- Leads water from a pool cleaner's floor mouth to its flapper valve, and keeps the loose flapper from falling out.
- Datum: vertical axis, heights from the pool floor. A valve line rises rearward at 44° from 33 mm height on that axis; "along" is measured on it.
- Foot opening: 89 x 45.2 mm, 6.2 mm corners, from 12.5 to 15 mm height. A removable pad with a 60 mm mouth supports the part from below.
- Body above: duct space from 6.5 mm in front of the axis to 44.6 mm behind, 45.4 mm wide, narrowing 0.6° per side; stop face at 27 along.
- Flapper: pivots at 107.5 along, 86 mm to its end, which is 38 mm wide and 45 mm high; swings 13°.
- 57 l/min; 12 mm debris must pass.
- If the mouth is blocked, water from the body's side must relieve it to below 11.8 kPa.
- Owners take it out by hand. 20,000 a year.

The part slides in from below and the pad keeps it there, so it needs no fastener. It is a two-plate ASA moulding with 2.5 mm walls: a base that fills the foot's opening, and a closed duct up to the valve.

The duct's end is dished to an 86.5 mm radius about the flapper's pivot. This leaves an even 0.5 mm gap, so the flapper can't drop and wedge, and little water leaks round its end. The opening is 54 x 19 mm, set 1 mm off the line. At either end of the swing the flapper leaves 13 mm of it free above or 15 mm below. Both gaps pass 12 mm debris. The upper one sets the place of the duct's front wall, whose outside stands 8.7 mm in front of the axis: this leaves 12.6 mm between the flapper's edge and the wall. A wall that kept to the body's duct space of 6.5 mm would leave only 10.1 mm, so the body's designer is asked to move the front of that space 2.5 mm forward, to 9 mm in front of the axis. Until that is done the duct doesn't fit the body, so the part mustn't be made before. Through 13 x 19 mm the water runs at 3.8 m/s, and this jet has to draw the flapper across.

A round-ended slot in the base, in front of the duct, lets side water into the mouth. It is 26 mm across and 18 mm from front to back, centred 19.5 mm in front of the axis. This stays within the pad's mouth and 1.8 mm clear of the duct's wall. Full flow through it is 2.4 m/s, about 7.6 kPa with the coefficient of 0.61 of a sharp-edged hole. This meets the 11.8 kPa limit and leaves some for the body's side openings. A plain 20 mm hole would take 12.3 kPa and miss the limit by 0.5 kPa.

The model, in build123d:

```python
"""Inlet plate."""

from functools import cache
from math import radians, tan
from build123d import *

LEAN, AXIS_HEIGHT = 44, 33
TUBE_FRAME = Pos(0, 0, AXIS_HEIGHT) * Rot(0, 90 - LEAN, 0)  # z along the valve line, x square to it, rearward and down
WALL, DRAFT, DEEP_DRAFT = 2.5, 0.6, 1
NECK_BOTTOM = 12.5
HEEL = 27
FLAPPER_LENGTH = 90
FLAPPER_WIDTH = 38
NOSE_R = 4
PIVOT = 107.5
SIDE_PLAY = 0.7
END_GAP = 0.5
FLAPPER_R = FLAPPER_LENGTH - NOSE_R
CHAMBER_HALF = FLAPPER_WIDTH / 2 + SIDE_PLAY
INLET_FRONT = -8.7  # 12 mm debris passes between this wall and the flapper's upper edge
INLET_REAR = 44.3
INLET_HALF = 22.4
INLET_CORNER = 6
INLET_TOP = HEEL - 0.25  # along; suction seats the plate on the body's stop face
ORIFICE, ORIFICE_OFFSET, ORIFICE_CORNER = (54, 19), 1, 3  # the flapper's end uncovers 13 above it or 15 below
RELIEF_SLOT, RELIEF_X = (26, 18), -19.5  # across, and front to back; the side water's only way to the valve


def along(distance, belly=0):
    """A place on the valve line, or beside it."""
    return TUBE_FRAME * Pos(belly, 0, distance)


def slope(depth, draft=DRAFT):
    return depth * tan(radians(draft))


def turned(profile):
    """A body of revolution about z, from (radius, height) corners."""
    with BuildPart() as body:
        with BuildSketch(Plane.XZ):
            make_face(Wire.make_polygon(profile).edges())
        revolve(axis=Axis.Z)
    return body.part


def below(at):
    """All that lies short of a station along the valve line."""
    return along(at) * Solid.make_box(400, 400, 200, Plane(origin=(-200, -200, -200)))


def inlet_duct(inset, taper=DRAFT):
    with BuildPart() as duct:
        with BuildSketch(Plane.XY.offset(NECK_BOTTOM)):
            with Locations(((INLET_FRONT + INLET_REAR) / 2, 0)):
                RectangleRounded(INLET_REAR - INLET_FRONT - 2 * inset, 2 * (INLET_HALF - inset), INLET_CORNER - inset)
        extrude(amount=80, taper=taper)
    return duct.part


def flapper_sweep(radius, half):
    """A drum about the flapper's nose, with this half width at its rim."""
    hub = half + slope(radius, 3)
    return along(PIVOT) * Rot(90, 0, 0) * turned([(0, -hub), (radius, -half), (radius, half), (0, hub)])


@cache
def inlet_room():
    """The inside of the duct, up to the dished plate."""
    with BuildPart() as room:
        add(inlet_duct(WALL, DEEP_DRAFT) & below(INLET_TOP - WALL))
        add(flapper_sweep(FLAPPER_R + END_GAP + WALL, INLET_HALF), mode=Mode.SUBTRACT)
    return room.part


@cache
def inlet_orifice():
    with BuildPart() as orifice:
        with BuildSketch(Plane(along(INLET_TOP, ORIFICE_OFFSET))):
            RectangleRounded(*ORIFICE, ORIFICE_CORNER)
        extrude(amount=-INLET_TOP)
        add(inlet_duct(WALL, DEEP_DRAFT), mode=Mode.INTERSECT)
    return orifice.part


@cache
def make_inlet_plate():
    """A closed duct from the mouth to a plate that laps the body's stop face and keeps the flapper in. The plate is dished to
    the flapper's swing, with an even gap, so that the water passes through what the flapper leaves open of the orifice;
    the jet from there draws the flapper toward the open side."""
    with BuildPart() as inlet:
        add(inlet_duct(0) & below(INLET_TOP))
        # The base shuts the foot; when leaves block the mouth, its relief slot keeps the flapper beating and the liner out of the mouth
        with BuildSketch(Plane.XY.offset(NECK_BOTTOM)):
            RectangleRounded(2 * INLET_REAR, 2 * INLET_HALF, INLET_CORNER)
        extrude(amount=WALL, taper=DRAFT)
        with BuildSketch(Plane.XY.offset(NECK_BOTTOM)):
            with Locations((RELIEF_X, 0)):
                SlotOverall(*RELIEF_SLOT, rotation=90)
        extrude(amount=WALL, dir=(0, 0, 1), mode=Mode.SUBTRACT)
        add(flapper_sweep(FLAPPER_R + END_GAP, CHAMBER_HALF), mode=Mode.SUBTRACT)
        add(inlet_room(), mode=Mode.SUBTRACT)
        add(inlet_orifice(), mode=Mode.SUBTRACT)
    return inlet.part


result = make_inlet_plate()
```
